Design the piece that carries a robot hand's thumb and swings it 100 degrees; 1,000 a year, indoors.

Datum: swing axis = z, thumb outward = y, flexion axis at z = 0.

- Swing shaft: 3 mm, hardened, fixed in your piece. It turns in bushes whose 7.5 mm flanges face each other at z = -5.38 and 9.38.
- Drive rod: 5.95 mm thick, centred on z = 2. It pushes a 2.5 mm pin, 13 mm long and centred on the rod, at x = -4.8, y = -5.35 with up to 550 N.
- Flexion axis: along x at y = 21.5. Two bushes with 4 mm seats and 1.8 mm flanges, 17.0 mm over the flanges.
- Link pin: 2 mm, along x at y = 18.9, z = 4.1. Links run outside x = ±6.78.
- Return spring round the flexion axis: 7.2 mm across, 8.4 mm wide.
- Another spring's 1 mm leg drops in from above at x = 0, y = 7.5.
- Three leads pass from thumb to palm and need a loop of about 5 mm radius.

Two crossing axes, a fork and a hollow meet in one small piece. At 1,000 a year I mill it from 6061-T6 and ream the holes of each axis in line, which keeps the axes true without a casting tool. It is anodised.

- Width is 17.0 less two flanges, 13.4 mm, which also clears the links.
- The body is 14 mm high. Hubs 7 mm across stand 0.3 mm out at both ends, so that only they meet the bush flanges, with 0.08 mm of play each.
- A 6.3 mm slot takes the rod. It leaves two lugs of 3.85 mm. The pin sits 3.35 mm deep in each, and 550 N presses them with 550 / (2 × 3.35 × 2.5) = 33 MPa.
- The outer part is hollow, 9 mm wide and 11 mm high, for spring and loop. The side walls are 2.2 mm thick and carry the bushes.
- The slot breaks into the hollow, so the leads pass on toward the palm.
- The outer end is rounded to R4.6 about the flexion axis.

The model, in build123d:

```python
"""Thumb yoke."""

import math
from build123d import *

FAR = 60  # reach of a cut that goes right through
LEAD_IN = 0.3  # chamfer at the mouth of a bore that takes a bush, bearing, axle or pin
AXLE_D = 3
PIN_D = 2
CRANK_PIN_D = 2.5
PIN_TIGHT = 0.02
AXLE_SEAT, PIN_SEAT, CRANK_SEAT = AXLE_D - PIN_TIGHT, PIN_D - PIN_TIGHT, CRANK_PIN_D - PIN_TIGHT
BUSH_D = 4
SWING_SPRING = (1, 3.8, 1.04, 9, 64)
SWING_SPRING_ENDS = ((-9, 4), (0, 7.5))
THUMB_Z = 32
YOKE_L = 21.5
YOKE_W, YOKE_Z, YOKE_HEAD_R, YOKE_GAP, YOKE_HUB, YOKE_HUB_D = 13.4, (-5, 9), 4.6, 6.3, 0.3, 7
YOKE_ROOM_W, YOKE_ROOM_Z, YOKE_ROOM_Y, YOKE_ROOM_R = 9, (-3.6, 7.4), (5, 12.5), 2.5
SWING_CRANK_R, SWING_CRANK_ANGLE, SWING_EAR_R = 7.2, 228, 2.7
SWING_Z = 34
THUMB_ANCHOR = (-2.6, 4.1)


def turned(p, angle):
    c, s = math.cos(math.radians(angle)), math.sin(math.radians(angle))
    return (p[0] * c - p[1] * s, p[0] * s + p[1] * c)


def heading(a, b):
    return math.degrees(math.atan2(b[1] - a[1], b[0] - a[0]))


def plus(a, b):
    return (a[0] + b[0], a[1] + b[1])


def rounded(corners):
    """A face through corners (u, v), or (u, v, radius) where it is rounded."""
    points, stops = [Vector(c[0], c[1]) for c in corners], []
    for k, (c, p) in enumerate(zip(corners, points)):
        a, b = (points[k - 1] - p).normalized(), (points[(k + 1) % len(points)] - p).normalized()
        half, r = math.radians(a.get_angle(b)) / 2, c[2] if len(c) > 2 else 0
        stops.append((p + a * (r / math.tan(half)), p + (a + b).normalized() * (r / math.sin(half) - r), p + b * (r / math.tan(half))) if r else (p,))
    return closed(stops)


def belt(wheels):
    """A face whose edge runs anticlockwise round the circles (u, v, radius); radius 0 is a corner."""
    ways = [heading(a, b) - 90 + math.degrees(math.asin((a[2] - b[2]) / math.dist(a[:2], b[:2]))) for a, b in zip(wheels, wheels[1:] + wheels[:1])]
    arcs = [(w, (ways[k - 1], ways[k - 1] + (ways[k] - ways[k - 1]) % 360 / 2, ways[k])) for k, w in enumerate(wheels)]
    return closed([[Vector(plus(w, turned((w[2], 0), a))) for a in (angles if w[2] else angles[:1])] for w, angles in arcs])


def closed(stops):
    edges = []
    for here, there in zip(stops, stops[1:] + stops[:1]):
        if len(here) == 3:
            edges.append(Edge.make_three_point_arc(*here))
        edges.append(Edge.make_line(here[-1], there[0]))
    face = Face(Wire(edges))
    return face if face.normal_at().Z > 0 else -face


def disc(d):
    return Face(Wire.make_circle(d / 2))


def oblong(u0, u1, v0, v1, r=0):
    return rounded([(u0, v0, r), (u1, v0, r), (u1, v1, r), (u0, v1, r)])


def across(y):
    """The plane at y, with (x, z) for its points and its normal toward the palm side."""
    return Plane.XZ.offset(-y)


def side_cut(face, half=FAR):
    """A (y, z) outline drawn across x."""
    return Solid.extrude(Plane.YZ.offset(-half) * face, (2 * half, 0, 0))


def mouth(at, outward, d):
    """The lead-in of a bore of d, where it meets a face."""
    r = d / 2
    return Plane(at, z_dir=outward) * turning([(0, -LEAD_IN), (r, -LEAD_IN), (r + LEAD_IN, 0), (r + LEAD_IN, 0.4), (0, 0.4)])


def pin_holes(half, bush, *pins, boss=0):
    """Bores along x through lugs that end at half, or round the bush by boss further out. The bush's (y, z) has a lead-in on both sides, each pin's (y, z) and diameter on the +x side."""
    return [*(side_cut(Pos(*at) * disc(d)) for at, d in ((bush, BUSH_D), *pins)), *(mouth((half, *at), (1, 0, 0), d) for at, d in pins),
            *(mouth((side * (half + boss), *bush), (side, 0, 0), BUSH_D) for side in (1, -1))]


SWING_CRANK = turned((SWING_CRANK_R, 0), SWING_CRANK_ANGLE)
YOKE_BORES = [(YOKE_L, 0), (plus(THUMB_ANCHOR, (YOKE_L, 0)), PIN_SEAT)]


def turning(profile):
    """A piece turned about z from its (radius, z) outline."""
    with BuildPart() as piece:
        revolve(Plane.XZ * rounded(profile), Axis.Z)
    return piece.part


def yoke_plan():
    return belt([(0, 0, YOKE_W / 2), (YOKE_W / 2, YOKE_L + YOKE_HEAD_R, 0), (-YOKE_W / 2, YOKE_L + YOKE_HEAD_R, 0), (-YOKE_W / 2, 0, 0), (*SWING_CRANK, SWING_EAR_R)])


def yoke_side():
    return belt([(-12, YOKE_Z[0], 0), (YOKE_L - 8, YOKE_Z[0], 0), (YOKE_L, 0, YOKE_HEAD_R), (YOKE_L - 8, YOKE_Z[1], 0), (-12, YOKE_Z[1], 0)])


middle, half = SWING_Z - THUMB_Z, YOKE_ROOM_W / 2
with BuildPart() as yoke:
    extrude(yoke_plan(), FAR, both=True)
    add(side_cut(yoke_side()), mode=Mode.INTERSECT)
    with Locations((0, 0, middle)):
        Cylinder(YOKE_HUB_D / 2, YOKE_Z[1] - YOKE_Z[0] + 2 * YOKE_HUB)
    with BuildSketch(Plane.YZ):
        with Locations((-7, middle)):
            SlotOverall(26, YOKE_GAP)
    extrude(amount=FAR, both=True, mode=Mode.SUBTRACT)
    extrude(across(YOKE_ROOM_Y[0]) * oblong(-half, half, *YOKE_ROOM_Z, YOKE_ROOM_R), -FAR, mode=Mode.SUBTRACT)
    extrude(Pos(0, 0, YOKE_ROOM_Z[0]) * oblong(-half, half, YOKE_ROOM_Y[1], FAR, YOKE_ROOM_R), FAR, mode=Mode.SUBTRACT)
    with Locations((*SWING_SPRING_ENDS[1], YOKE_Z[1])):
        Hole(SWING_SPRING[0] / 2 + 0.05, 3)
    add(pin_holes(YOKE_W / 2, *YOKE_BORES), mode=Mode.SUBTRACT)
    Hole(AXLE_SEAT / 2)
    with Locations(SWING_CRANK):
        Hole(CRANK_SEAT / 2)
    add([mouth((0, 0, YOKE_Z[1] + YOKE_HUB), (0, 0, 1), AXLE_SEAT), mouth((*SWING_CRANK, YOKE_Z[1]), (0, 0, 1), CRANK_SEAT)], mode=Mode.SUBTRACT)

result = yoke.part
```
